The leaf basket of a pool robot lifts out of the top. This part is its walls and roof, and carries the filter cloth. Datum: the middle of the front wall's foot, with y to the rear and z up.

- It stands on a separate floor of 276 × 89 mm with 12 mm corners, which rises by 25 mm over its last 22 mm.
- The floor's throat, 179 × 24 mm, stands up 70 mm inside the frame. The flap on it reaches to 9 mm behind the front foot.
- The floor has four clips, at x = ±106 on front and back. Each is 22 mm wide with a window 13 × 6, centred 9.1 mm above the local foot.
- Room: a flange 4 mm ahead of the front foot is passed on the way out, and so is the opening's edge, 4 mm behind the back foot. Guide ribs stand 277 mm apart. The lid leaves 210.5 mm of height near the front and about 160 at the rear.
- It must hold at least 3 litres.
- Water flows outward, with up to 3 kPa on blocked polypropylene cloth.
- Lifted full of wet dirt, 40 N.
- Chlorinated water; 20,000 a year.

The cloth is polypropylene, so a polypropylene frame lets it be welded on with no glue. The flow pushes outward, so the cloth goes inside and rests on the bars.

The frame fills its room: 276 × 89 at the foot, 210 mm high in front, with a roof that slopes down at 38° to 149 mm at the back. Gross that is about 4 litres, of which the throat takes 0.3. The walls are 2 mm and lean in by 0.75°, which frees the mould and the basket alike.

Thirty windows open it up: eight each in front, back and roof, and three in each side. The bars between them are 5 mm. The largest front pane, 56 × 87, takes 15 N from 3 kPa, and an upright bar in front carries 32 N over 176 mm. At the wall's own 2 mm that would bend it with 213 MPa, and polypropylene yields at about 30. So the bars of front, back and roof reach inward to a depth of 7 mm, and the material is polypropylene with 30% glass. That gives 17 MPa in the bar against a strength of about 70. The side bars span only 59 mm, and hold with 22 MPa at 2 mm.

The rims round the windows are as deep as the bars, so that the cloth lies flat. The one at the front's foot takes half the load of three bars over 244 mm, with 36 MPa. Beyond the rims the wall stays at 2 mm, also behind the barbs, and the core still draws downward. The roof's front and back edges are hollowed from outside between the bars, which keeps them about as thin as a bar. All this leaves 3.1 litres beside the throat, and just under 1 mm between the front cloth and the flap. Slides form the windows of the upright walls.

The designer of the cloths is asked to lay those of front, back and roof on the inside of the bars, 7 mm behind the face, and to cut them to 246 × 182, 246 × 102 and 246 × 87 mm.

Four barbs, 12 mm wide, stand out by about 1 mm and snap into the floor's clips, each good for 17 N: blocked cloth at 3 kPa drives roof and floor apart with 69 N, more than the 40 N of the lift. At a barb's root, 12 × 5 mm, that is 0.3 MPa. The clips stand 2 mm out, so that bare ones could catch on the flange in front and under the opening's edge at the back. Thin fins on both sides of each clip, 2 mm proud of the foot, keep them clear. The outer ones run up the wall as ramps.

The cloth closes every window, 7 mm behind its face at most, so that fingers find no hold on the frame for the 40 N. So a strap of polypropylene webbing, 25 × 1.5 mm, runs across the middle of the roof. Its ends are welded onto the 16 mm strips beside the windows, which are flat on top and hollow below. The welds are 14 mm long and 242 mm apart, and the strap between them is 270 mm long, so that it rises about 50 mm over a hand 80 mm wide. Each weld then holds 38 N, which is 0.1 MPa. Under the lid the slack folds into three layers, 4.5 mm thick, where there is room for more than 5.

The model, in FreeCAD:

```python
"""Basket frame, of polypropylene with 30% glass. Here y points to the front, and the brief's datum lies at (0, -73, 35)."""

import math
import FreeCAD as App
import Part
from FreeCAD import Vector

DRAFT = 1.0
UP = Vector(0, 0, 1)
DOWN = Vector(0, 0, -1)
RIGHT = Vector(1, 0, 0)
AHEAD = Vector(0, 1, 0)
BACK = Vector(0, -1, 0)
SIDES = (-1, 1)


def both(points):
    """The points on the right, and their twins on the left."""
    return [(side * x, *rest) for x, *rest in points for side in SIDES]


BASKET_W, BASKET_FRONT, BASKET_BACK, BASKET_R, BASKET_WALL, BASKET_DRAFT = 276, -73, -162, 12, 2, 0.75
BASKET_Z, BASKET_TOP, ROOF_FROM, ROOF_TO, CHIN_Y, CHIN_Z = 35, 245, -84, 184, -140, 60
PANE_PITCH, BAR, FRONT_ROWS, SIDE_ROWS, BACK_ROWS = 61, 5, ((56, 143), (148, 232)), (54, 108, 163), ((80, 126), (131, 176))
BAR_DEEP, BAR_DRAFT, EDGE_WALL = 7, 0.5, 3  # bars of front, back and roof, against 3 kPa on blocked cloth; wall left in the roof's hollowed edges
CLIP_X = 106
CLIP_W = 22


def lean(length, draft=DRAFT):
    return length * math.tan(math.radians(draft))


def polar(radius, angle, centre=(0, 0)):
    return centre[0] + radius * math.cos(math.radians(angle)), centre[1] + radius * math.sin(math.radians(angle))


def block(at, width, length, height, way=UP, draft=DRAFT):
    """A pad, rib or pocket, narrowing by the draft. Its width lies along x."""
    along = AHEAD if way.z else UP
    wires = []
    for level in (0, height):
        half_w, half_l = width / 2 - lean(level, draft), length / 2 - lean(level, draft)
        corners = [Vector(*at) + way * level + RIGHT * (i * half_w) + along * (j * half_l)
                   for i, j in ((-1, -1), (1, -1), (1, 1), (-1, 1))]
        wires.append(Part.makePolygon(corners + corners[:1]))
    return Part.makeLoft(wires, True, True)


def prism(points, axis, start, end):
    """A polygon drawn square to the axis, RIGHT or AHEAD, and pushed along it."""
    if axis.x:
        corners = [Vector(start, y, z) for y, z in points]
    else:
        corners = [Vector(x, start, z) for x, z in points]
    return Part.Face(Part.makePolygon(corners + corners[:1])).extrude(axis * (end - start))


BASKET_Y, BASKET_L = (BASKET_FRONT + BASKET_BACK) / 2, BASKET_FRONT - BASKET_BACK
ROOF_ANGLE = math.degrees(math.atan2(BASKET_TOP - ROOF_TO, ROOF_FROM - BASKET_BACK))
PANES_X = [(k - 1.5) * PANE_PITCH for k in range(4)]
CLIPS = [(BASKET_FRONT, 1, BASKET_Z), (BASKET_BACK, -1, CHIN_Z)]  # wall, the way it faces, its lower edge
ROOF_ROWS = ((-41, -5), (-82, -46))


def basket_body(inset=0.0):
    bottom, top = BASKET_Z - 8, BASKET_TOP - inset
    radius, slant = BASKET_R - inset, lean(top - bottom, BASKET_DRAFT)
    half_w = BASKET_W / 2 - inset + lean(8, BASKET_DRAFT)
    half_l = BASKET_L / 2 - inset + lean(8, BASKET_DRAFT)
    corner_x, corner_y = half_w - radius, half_l - radius

    def section(centre, half):
        return [(centre - half, bottom), (centre + half, bottom), (centre + half - slant, top), (centre - half + slant, top)]

    # two crossing cores, and a quarter of a cone in each corner
    body = prism(section(BASKET_Y, half_l), RIGHT, -corner_x, corner_x)
    parts = [prism(section(0, half_w), AHEAD, BASKET_Y - corner_y, BASKET_Y + corner_y)]
    for i, j, turn in ((1, 1, 0), (-1, 1, 90), (-1, -1, 180), (1, -1, 270)):
        centre = Vector(i * corner_x, BASKET_Y + j * corner_y, bottom)
        cone = Part.makeCone(radius, radius - slant, top - bottom, centre, UP, 90)
        cone.rotate(centre, UP, turn)
        parts.append(cone)
    body = body.fuse(parts).removeSplitter()

    above_roof = [polar(out, 90 + ROOF_ANGLE, on_roof(along))
                  for along, out in ((-200, -inset), (100, -inset), (100, 200), (-200, 200))]
    return body.cut(prism(above_roof, RIGHT, -200, 200))


def under_basket():
    """All under the frame's lower edge, which rises at the back with the floor."""
    slope = (CHIN_Z - BASKET_Z) / (CHIN_Y - BASKET_BACK)
    return prism([(0, BASKET_Z), (CHIN_Y, BASKET_Z), (CHIN_Y - 30, BASKET_Z + 30 * slope), (CHIN_Y - 30, 0), (0, 0)], RIGHT, -200, 200)


def side_line():
    """Outline of the three side windows together."""
    front, back = BASKET_FRONT - BASKET_R - 3, BASKET_BACK + BASKET_R + 3
    roof = lambda y: BASKET_TOP - lean(ROOF_FROM - y, ROOF_ANGLE) - 9
    return [(front, SIDE_ROWS[0]), (CHIN_Y + 4, SIDE_ROWS[0]), (back, SIDE_ROWS[0] + 12), (back, roof(back)), (front, roof(front))]


def basket_windows():
    """By the way that each is drawn: front, back, sides and roof."""
    pane = PANE_PITCH - BAR
    wall = lambda y, way, rows: [block((x, y + way.y * 2, (low + high) / 2), pane, high - low, BAR_DEEP + 6, way=way * -1, draft=BAR_DRAFT)
        for x in PANES_X for low, high in rows]
    side_bars = [block((0, BASKET_Y, z), 300, 100, BAR, draft=0) for z in SIDE_ROWS[1:]]
    sides = []
    for x in (2.5 - BASKET_W / 2, BASKET_W / 2 - 2.5):
        sides += prism(side_line(), RIGHT, x - 4, x + 4).cut(side_bars).Solids
    roof = []
    for low, high in ROOF_ROWS:
        (back, foot), (front, top) = on_roof(low), on_roof(high)
        roof += [block((x, (back + front) / 2, top + 1), pane, front - back, top - foot + 11, way=DOWN, draft=BAR_DRAFT) for x in PANES_X]
    return wall(BASKET_FRONT, AHEAD, FRONT_ROWS), wall(BASKET_BACK, BACK, BACK_ROWS), sides, roof


def on_roof(along):
    """y and z of a place on the roof, counted along its slope."""
    return polar(along, ROOF_ANGLE, (ROOF_FROM, BASKET_TOP))


def deep_bars():
    """Front, back and roof at the bars' full depth, from which the windows are cut. Beside it the roof's strips stay flat for the strap's welds."""
    half, front, back = 2 * PANE_PITCH + 1.5, FRONT_ROWS[0][0] - BAR, BACK_ROWS[0][0] - BAR
    wide = half + lean(BASKET_TOP - BASKET_Z, BAR_DRAFT)  # the core draws downward past its sides
    bars = basket_body(BASKET_WALL / 2)
    bars = bars.common(prism([(-half, BASKET_Z), (half, BASKET_Z), (wide, BASKET_TOP), (-wide, BASKET_TOP)], AHEAD, -200, 200))
    bars = bars.common(prism([(0, front), (BASKET_Y, front), (BASKET_Y, back), (-200, back), (-200, BASKET_TOP), (0, BASKET_TOP)],
        RIGHT, -200, 200))
    return bars.cut(basket_body(BAR_DEEP)).removeSplitter()


def edge_hollows():
    """Cut from outside into the roof's front and back edges, between the bars, so that they don't get thick."""
    edges = ((on_roof(ROOF_ROWS[0][1])[0], 1, FRONT_ROWS[-1][1]), (on_roof(ROOF_ROWS[-1][0])[0], -1, BACK_ROWS[-1][1]))
    core = basket_body(BAR_DEEP - EDGE_WALL)
    return [block((x, y + way * 15, z + 2), PANE_PITCH - BAR, 26, 20, draft=-DRAFT).cut(core) for x in PANES_X for y, way, z in edges]


frame = basket_body().cut([basket_body(BASKET_WALL), under_basket()])
frame = frame.fuse(deep_bars()).removeSplitter()
frame = frame.cut([window for group in basket_windows() for window in group]).removeSplitter()
frame = frame.cut([solid for hollow in edge_hollows() for solid in hollow.Solids]).removeSplitter()
for y, way, z in CLIPS:  # barbs for the floor's clips
    wall = y - way * lean(z + 10 - BASKET_Z, BASKET_DRAFT)
    parts = [prism([(wall - way, z + 7), (wall, z + 7), (y + way * 0.9, z + 11), (y + way * 0.9, z + 12), (wall - way, z + 12)], RIGHT, x - 6, x + 6)
        for x in (-CLIP_X, CLIP_X)]
    # guards on both sides of each clip; the outer one runs on up the corner post as a ramp
    face, guard = lambda level: y - way * (lean(level - BASKET_Z, BASKET_DRAFT) + 0.5), y + way * 2
    for x, top in both([(CLIP_X - CLIP_W / 2 - 2, z + 19), (CLIP_X + CLIP_W / 2 + 4, z + 60)]):
        parts.append(prism([(face(z + 1), z + 1), (guard, z + 1), (guard, z + 18), (face(top), top)], RIGHT, x - 0.8, x + 0.8))
    frame = frame.fuse(parts).removeSplitter()

result = frame
Part.show(result)
```
